This spur wheel carries the drive from a servo gearbox's input pinion to a parallel shaft 14.5 mm away. The pinion has 28 teeth, module 0.5, 20 degrees, and is 8 mm wide. With the wheel's inner face as z = 0, bearing against a bearing's inner ring, the pinion spans z = 0.7 to 8.7. The shaft seat is 8.015 mm, with a 2 x 2 x 8 key standing 0.8 mm proud, and a circlip closes the seat at z = 9.2. The wheel transmits 3 Nm in both directions at 2,800 rpm, packed in grease, for 10,000 hours. Its play counts towards the backlash at the machine. Production is 1,500 a year.

From the centre distance the wheel needs 2 x 14.5 / 0.5 - 28 = 30 teeth. It is 9 mm wide, which covers the whole pinion and leaves 0.2 mm to the circlip.

The tooth force is 3 / 0.0075 = 400 N on a small module, so the wheel is 16MnCr5, turned, broached, hobbed, case-hardened and superfinished, with the bore ground. The plain 8 mm bore runs right through, so the keyway can be broached in one pass. A chamfer on the inner end leads the wheel onto its press fit.

The keyway is 1 mm deep for a key 0.8 mm proud. From its corner to the tooth roots 1.8 mm of metal remains. Each tooth is thinned by 0.02 mm, half of the mesh's 0.04 mm of play, and finished wheels are graded by tooth thickness to keep to that.

The model, in CadQuery:

```python
"""Offset wheel."""

from math import acos, cos, pi, radians, sin, tan
import cadquery as cq

EDGE = 0.4
WHEEL_KEY = (2, 8, 1.2)
MODULE, PRESSURE = 0.5, radians(20)
OFFSET_BACKLASH = 0.04
WHEEL_Z = 30
WHEEL_BORE = 8
WHEEL_L = 9
WHEEL_KEYWAY = 1


def half_tooth(teeth, module, r, thinning, pressure=PRESSURE):
    """Half the angle that an involute tooth spans at radius r."""
    pitch_r = teeth * module / 2
    roll = acos(min(1, pitch_r * cos(pressure) / r))
    return pi / 2 / teeth - thinning / 2 / pitch_r + tan(pressure) - pressure - tan(roll) + roll


def gear(teeth, thinning, addendum=1, dedendum=1.25, pressure=PRESSURE):
    """A spur gear's outline, with a tooth on +x."""
    root, tip = MODULE * (teeth / 2 - dedendum), MODULE * (teeth / 2 + addendum)
    base = max(root, MODULE * teeth / 2 * cos(pressure))
    middle = 0.6 * base + 0.4 * tip

    def at(k, side, r):
        angle = 2 * pi * k / teeth + side * half_tooth(teeth, MODULE, r, thinning, pressure)
        return r * cos(angle), r * sin(angle)

    outline = cq.Workplane("XY").moveTo(*at(0, -1, root))
    for k in range(teeth):
        if base > root:
            outline = outline.lineTo(*at(k, -1, base))
        outline = (
            outline.threePointArc(at(k, -1, middle), at(k, -1, tip))
            .lineTo(*at(k, 1, tip))
            .threePointArc(at(k, 1, middle), at(k, 1, base))
        )
        if base > root:
            outline = outline.lineTo(*at(k, 1, root))
        if k < teeth - 1:
            outline = outline.lineTo(*at(k + 1, -1, root))
    return outline.close()


bore = (
    cq.Workplane("XZ")
    .polyline([
        (0, 0),
        (WHEEL_BORE / 2 + EDGE, 0),
        (WHEEL_BORE / 2, EDGE),
        (WHEEL_BORE / 2, WHEEL_L),
        (0, WHEEL_L),
    ])
    .close()
    .revolve()
)
keyway = cq.Workplane("XY").box(
    WHEEL_BORE / 2 + WHEEL_KEYWAY, WHEEL_KEY[0], WHEEL_L, centered=(False, True, False)
)

wheel = gear(WHEEL_Z, thinning=OFFSET_BACKLASH / 2).extrude(WHEEL_L).cut(bore).cut(keyway)

result = wheel
```
